- Fixed axle for a rocking drumstick holder, mounted on one side only.
- Datum: front face of a 4 mm aluminium plate with an 8.2 mm hole. The space behind the plate is open.
- Two ball bearings with 6 mm bore and inner rings 8.2 mm across. Their outer faces are 14.2 mm apart, centred 15 mm in front of the datum. Only the inner rings may be touched.
- A 1 mm shim and a DIN 6799 size 5 clip keep the bearings on.
- The holder rocks through 10°, up to four times a second. It must run free, with hardly any side play.
- Worst load: someone knocks the stick's end sideways with 10 N, 213 mm from the axle.
- Five a year, indoors.

The drive hardly loads this axle, but a knock does. 10 N at 213 mm is 2.1 N m, and on the 6 mm journal that's about 100 MPa, not counting the sharp shoulder. A harder grab doubles it. I use 42CrMo4, bought quenched and tempered, so the journal stays straight and needs no heat treatment after turning.

It starts as 13 mm hexagon bar. The hexagon stays as a 6.9 mm thick head that stands on the plate and takes a spanner. Behind it an M8 stud, 18 mm long, passes the plate, a 2 mm washer and a lock nut.

In front of the hexagon a 1 mm step, 8.2 mm across, touches the inner ring only. It starts the bearings 7.9 mm from the plate, which centres them at 15 mm.

The journal is 5.99 mm, a sliding fit. The clip's groove starts 0.2 mm after the bearings and shim, and the 0.7 mm clip has 0.05 mm of play in it. That leaves 0.25 mm of end float, so nothing binds. Journal, shoulder and groove are turned in one chucking.

CAD program (FreeCAD, mm):

```python
"""Pivot shaft. Z = 0 is the plate's front face; the M8 stud points to -Z."""

import math

import FreeCAD as App
import Part
from FreeCAD import Vector

LEAD_IN = 0.5
STICK_Y = 68.5
SOLENOID = (36, 30, 30)
UPRIGHT_BACK = STICK_Y - SOLENOID[1] / 2
CRADLE_T = 12
BEARING_FLANGE = (15, 1.1)
RING_D = 8.2
JOURNAL_D, SHAFT_HEX, SHAFT_STEP, SHAFT_STUD, SHAFT_TAIL, SHIM_T, END_FLOAT = 5.99, 13, 1, 18, 2.5, 1, 0.2
BEARING_SPAN = CRADLE_T + 2 * BEARING_FLANGE[1]
SHAFT_SEAT = STICK_Y - BEARING_SPAN / 2 - UPRIGHT_BACK
SHAFT_GROOVE = SHAFT_SEAT + BEARING_SPAN + SHIM_T + END_FLOAT
CLIP_GROOVE = (5, 0.75)
SHAFT_END = SHAFT_GROOVE + CLIP_GROOVE[1] + SHAFT_TAIL

r, top, groove, lip = JOURNAL_D / 2, SHAFT_SEAT - SHAFT_STEP, CLIP_GROOVE[0] / 2, SHAFT_GROOVE + CLIP_GROOVE[1]

corner = SHAFT_HEX / 2 / math.cos(math.radians(30))
points = [Vector(corner * math.cos(math.radians(a)), corner * math.sin(math.radians(a)), 0) for a in range(0, 360, 60)]
hexagon = Part.Face(Part.makePolygon(points + points[:1])).extrude(Vector(0, 0, top))

shaft = hexagon.multiFuse([
    Part.makeCone(3, 4, 1, Vector(0, 0, -SHAFT_STUD)),
    Part.makeCylinder(4, SHAFT_STUD - 1, Vector(0, 0, 1 - SHAFT_STUD)),
    Part.makeCylinder(RING_D / 2, SHAFT_STEP, Vector(0, 0, top)),
    Part.makeCylinder(r, SHAFT_GROOVE - SHAFT_SEAT, Vector(0, 0, SHAFT_SEAT)),
    Part.makeCylinder(groove, CLIP_GROOVE[1], Vector(0, 0, SHAFT_GROOVE)),
    Part.makeCylinder(r, SHAFT_END - LEAD_IN - lip, Vector(0, 0, lip)),
    Part.makeCone(r, r - LEAD_IN, LEAD_IN, Vector(0, 0, SHAFT_END - LEAD_IN)),
])

result = shaft.removeSplitter()
Part.show(result)
```
